When a robot's tool shaft is driven up too far, this part must stop it. The shaft is 25 mm in diameter and hard. Measured up from its lower tip, the first 30 mm belong to the customer's tool clamp. With the shaft at the top of its working stroke, the end face of the guide nut, 38 mm across, stands at 47.5 mm, and the stop should act 3 to 6 mm beyond that stroke. Two dimples in the shaft, 5.2 mm wide and 1 mm deep, lie 36.5 mm from the tip and 120° apart. The lift drive can push with 1.1 kN. A housing round the nut has a 44 mm opening. The part is in sight and gets touched and wiped; 1,200 a year.

The space runs from 30 mm to somewhere between 41.5 and 44.5 mm. A collar 13 mm high ends at 43 mm and gives 4.5 mm of overrun. Its 40 mm rim covers the nut's whole end face and stays inside the 44 mm opening.

Friction alone is a poor hold on a hard shaft, so two M5 set screws at mid-height enter the dimples. At 1.1 kN each screw carries 550 N. Its point widens from 3.5 to 5 mm over about the first 0.75 mm, so only the top 0.25 mm of the dimple's wall bears, about 0.8 mm² on the round shaft. That makes some 690 MPa, which the hard shaft and a hardened screw of class 45H, at least 450 HV, withstand. Set 120° apart, they also press the shaft against the far side of the bore, so the collar sits without play.

It is turned from 303 stainless, which cuts easily and needs no coating where hands wipe it. All rims are chamfered 0.5 mm.

The model, in build123d:

```python
"""Stop collar; z = 0 is its lower end, 30 mm above the shaft's lower tip."""

from build123d import *

PITCH = {3: 0.5, 4: 0.7, 5: 0.8, 6: 1, 8: 1.25, 10: 1.5}
TAP_DRILL = {3: 2.5, 4: 3.3, 5: 4.2, 6: 5, 8: 6.8, 10: 8.5}
LEAD_IN = 0.5
THREAD = {3: 8, 4: 9, 6: 12, 8: 18}  # depth of blind threads
SHAFT_D = 25
COLLAR_D = 40
COLLAR_H = 13
COLLAR_SCREW_TURNS = (0, 120)
UP = (Align.CENTER, Align.CENTER, Align.MIN)
DOWN = (Align.CENTER, Align.CENTER, Align.MAX)


def bore(places, d, depth):
    """Flat-bottomed holes, each down the -z of its place."""
    with Locations(*places):
        Cylinder(d / 2, depth, align=DOWN, mode=Mode.SUBTRACT)


def tapped(places, d, depth=None, through=False):
    """Threads at the major diameter; a blind one is drilled three pitches deeper."""
    depth = depth or THREAD[d]
    bore(places, d, depth)
    if not through:
        bore(places, TAP_DRILL[d], depth + 3 * PITCH[d])


COLLAR_HOLES = [Rot(0, 0, a) * Plane.YZ.offset(COLLAR_D / 2).location * Pos(0, COLLAR_H / 2) for a in COLLAR_SCREW_TURNS]

with BuildPart() as collar:
    Cylinder(COLLAR_D / 2, COLLAR_H, align=UP)
    Hole(SHAFT_D / 2)
    chamfer(collar.edges().filter_by(GeomType.CIRCLE), LEAD_IN)
    tapped(COLLAR_HOLES, 5, COLLAR_D / 2, through=True)

result = collar.part
```
